- Holds the small mirror of a satellite telescope, and the hood round it.
- Datum: the cell's mounting face, with heights toward the mirror.
- It mounts on a 54 mm shim, 1 mm thick, over a spider with a 16.3 mm through bore. Three M4 screws come through from behind on a 40 mm circle and reach 7 mm past the shim.
- Mirror: glass-ceramic, 76 mm across, 125 g, flat back at 14 mm. It hardly grows with heat and mustn't be squeezed.
- Hood: a tube 110 mm outside, 108 mm inside and 90 mm long, with its mouth at 101 mm.
- Anything wider than 110 mm would block light.
- -40 to 70 °C in vacuum, after launch vibration; 30 a year.

Everything here shares one axis, so it's a turned part, with the seats of mirror and hood cut in the same chucking. A 16 mm spigot, 9 mm long, stands in the spider's bore with 0.15 mm all round, so the cell is centred at collimation and then bonded there. The 54 mm foot matches the shim.

The mirror lies on a narrow land in a cup 79 mm wide and 5 mm deep. That leaves 1.5 mm all round for a ring of silicone. Over 60 K the aluminium moves 39.5 x 23 ppm x 60 = 0.05 mm at the rim, which strains the silicone by 4% and hardly loads the glass.

The hood slides over a 107.7 mm seat, 8 mm long, onto a shoulder at 11 mm, which puts its mouth at 101. Behind that shoulder the body tapers to the foot.

The screw threads are blind, so nothing comes through behind the mirror. But glass and silicone close off a pocket there, 68 mm wide, and with no way out its air would push the mirror outward in vacuum with 0.1 N/mm² x 3630 mm² = 360 N. So a 3 mm vent hole runs along the axis, from the pocket out through the end of the spigot into the spider's open bore. The spigot's adhesive must be kept out of it. I use 6061, anodised black against stray light.

CAD program (build123d, mm):

```python
"""Secondary cell. Holds the secondary mirror by a ring of silicone round its rim, and carries the hood. After collimation its spigot is bonded in the spider."""

from build123d import *

PITCH = {2: 0.4, 3: 0.5, 4: 0.7, 5: 0.8, 6: 1, 8: 1.25, 10: 1.5, 18: 1, 56: 1}
SECONDARY_D = 76
BARREL_BOND = 0.15
TUBE_WALL = 1
HOOD_D = 110
HOOD_Z = 11
CELL_FOOT = 54
CELL_SPIGOT = 16
SECONDARY_SEAT = 14
SECONDARY_BED = 1.5
SECONDARY_PCD = 40
VENT_D = 3
HIGH = (Align.CENTER, Align.CENTER, Align.MAX)
Z = Vector(0, 0, 1)


def drill(spots, out, d, depth):
    """Holes from points on a face that looks toward out."""
    with Locations(*[Plane(Vector(spot), z_dir=out).location for spot in spots]):
        Cylinder(d / 2, depth, align=HIGH, mode=Mode.SUBTRACT)


def tap(spots, out, d, depth):
    """Blind threads, drilled three pitches deeper."""
    drill(spots, out, d, depth)
    drill(spots, out, d - PITCH[d], depth + 3 * PITCH[d])


def level(spots, z):
    return [(x, y, z) for x, y in spots]


def around(spots, centre, angle=0):
    """A pattern turned by an angle and set on a centre."""
    return [tuple(Vector(spot).rotate(Axis.Z, angle) + Vector(centre))[:2] for spot in spots]


def circle_of(count, d, start=0):
    return [around([(d / 2, 0)], (0, 0), start + 360 * k / count)[0] for k in range(count)]


def half_section(*corners):
    """What a turned piece is revolved from: corners (diameter, z), or (diameter, z, chamfer)."""
    points, outline = [Vector(c[0] / 2, c[1]) for c in corners], []
    for k, (point, corner) in enumerate(zip(points, corners)):
        sides = (points[k - 1], points[(k + 1) % len(points)])
        outline += [point + (side - point).normalized() * corner[2] for side in sides] if len(corner) > 2 else [point]
    with BuildSketch(Plane.XZ) as section:
        Polygon(*outline, align=None)
    return section.sketch


SECONDARY_SCREWS = circle_of(3, SECONDARY_PCD, 30)

seat, bore, top = HOOD_D - 2 * TUBE_WALL - 2 * BARREL_BOND, SECONDARY_D + 2 * SECONDARY_BED, SECONDARY_SEAT + 5
with BuildPart() as cell:
    revolve(half_section((0, -9), (CELL_SPIGOT, -9, 0.5), (CELL_SPIGOT, 0), (CELL_FOOT, 0), (CELL_FOOT, 4), (HOOD_D, HOOD_Z - 1.5), (HOOD_D, HOOD_Z), (seat, HOOD_Z), (seat, top, 0.5),
                         (bore, top, 0.5), (bore, SECONDARY_SEAT), (SECONDARY_D - 8, SECONDARY_SEAT), (SECONDARY_D - 8, SECONDARY_SEAT - 1), (0, SECONDARY_SEAT - 1)), Axis.Z)
    tap(level(SECONDARY_SCREWS, 0), -Z, 4, 8.5)
    drill([(0, 0, SECONDARY_SEAT - 1)], Z, VENT_D, SECONDARY_SEAT - 1 + 9)  # vents the pocket behind the mirror through the spigot's end; keep adhesive out

result = cell.part
```
